A robot arm's joint sits between the two sides of a fork. One side is driven; this part is the other, and only steadies the joint on a bearing. Zero is the joint's axis, on the face that looks toward the joint; −x points down the arm.

- Bearing 6804 (20 × 32 × 7 mm). Its outer ring turns against the load and must sit tight. Its inner ring slides on a fixed spigot, with a shoulder on the joint's side.
- The bearing goes in from the joint's side, and mustn't wander outward.
- Crosspiece of the fork: from x = −58 to −72, 50 mm wide. Its end lies in the zero plane, with M5 threads at (−65, ±8.5) and 5 mm dowel holes at (−65, ±17.5).
- Load at the bearing: up to 410 N, from 35 N m across a fork 86 mm wide.
- Room under the cover: 14 mm outward, and 40 mm round the axis except toward the crosspiece. Over the crosspiece the shoulder's cover rests on this part, 7 mm out from the zero plane, and flanks it 44.2 mm apart; nothing may stand out there.
- 400 a year, for shoulders and elbows.

I mill it from 6061 plate. The bearing's seat and the dowel holes come from one set-up, because their distance decides whether the fork runs true.

The plate is 7 mm thick, just the bearing's width. A ring on the outside adds 1 mm and closes in to 29 mm, which makes a lip that the outer ring can't pass. On the other side the spigot's shoulder holds the bearing, so it needs no circlip. The seat is 31.99 mm for a light press, with a chamfered mouth.

Round the bearing the eye has a radius of 24 mm, which leaves 8 mm of wall. From there the leg tapers from 48 mm to 44 mm at x = −47, where a short arc of radius 20 leads into its straight end. Two dowels, pressed into this part, place it on the crosspiece, and two countersunk M5 screws hold it.

A 28 × 18 mm slot in the leg takes out 8 g.

The model, in OpenSCAD:

```openscad
/* Idler cheek. The bearing goes in from z = 0, up to the lip of the boss. */

$fn = 96;

CHEEK_T = 7;
CHEEK_R = 28;
LEG_W = 44;
YOKE_T = 14;
YOKE_DROP = 72;
LEG_SCREW = 8.5;
LEG_DOWEL = 17.5;
PLUG_DROP = 37.5;
IDLER_BEARING = [20, 32, 7];
M5_CLEARANCE = 5.5;
PRESS = 0.03;
SEAT_FIT = 0.01;

seat = IDLER_BEARING[1] - SEAT_FIT;
leg_x = YOKE_T / 2 - YOKE_DROP;
eps = 0.01;

function arc(r, from, to, about = [0, 0]) =
    let (n = ceil($fn * abs(to - from) / 360) + 1)
    [for (i = [0:n])
        let (a = from + (to - from) * i / n)
        about + r * [cos(a), sin(a)]];

module oblong(length, width) {
    hull()
        for (x = [-1, 1])
            translate([x * (length - width) / 2, 0])
                circle(d = width);
}

module drill(d, depth) {
    translate([0, 0, -eps])
        cylinder(d = d, h = depth + 2 * eps);
}

// The head's mouth is at z = depth.
module countersink(screw, clearance, depth) {
    drill(clearance, depth);
    translate([0, 0, depth - 0.62 * screw])
        cylinder(r1 = screw / 2, r2 = 1.12 * screw + eps, h = 0.62 * screw + eps);
}

module lead_in(d) {
    translate([0, 0, -eps])
        cylinder(r1 = d / 2 + 0.4 + eps, r2 = d / 2, h = 0.4 + eps);
}

// A round head that runs into the straight leg through a hollow on each side.
module cheek_outline(radius) {
    half = LEG_W / 2;
    hollow = 20;
    x = -48;
    y = half + hollow;
    angle = atan2(y, x) - acos((radius + hollow) / norm([x, y]));
    polygon(concat(
        arc(radius, -angle, angle),
        arc(hollow, 180 + angle, 270, [x, y]),
        [[-YOKE_DROP, half], [-YOKE_DROP, -half]],
        arc(hollow, 90, 180 - angle, [x, -y])
    ));
}

difference() {
    union() {
        linear_extrude(CHEEK_T)
            cheek_outline(CHEEK_R - 4);
        cylinder(d = IDLER_BEARING[1] + 8, h = CHEEK_T + 1);
    }

    // bearing seat, and the opening in its lip
    translate([0, 0, -eps])
        cylinder(d = seat, h = CHEEK_T + eps);
    drill(IDLER_BEARING[1] - 3, CHEEK_T + 1);
    lead_in(seat);

    translate([-PLUG_DROP, 0, -eps])
        linear_extrude(CHEEK_T + 2 * eps)
            oblong(28, 18);

    for (y = [-LEG_SCREW, LEG_SCREW])
        translate([leg_x, y, 0])
            countersink(5, M5_CLEARANCE, CHEEK_T);

    // They place the cheek on the yoke, the fork's crosspiece, and carry the bearing's load into it.
    for (y = [-LEG_DOWEL, LEG_DOWEL])
        translate([leg_x, y, 0])
            drill(5 - PRESS, CHEEK_T);
}
```
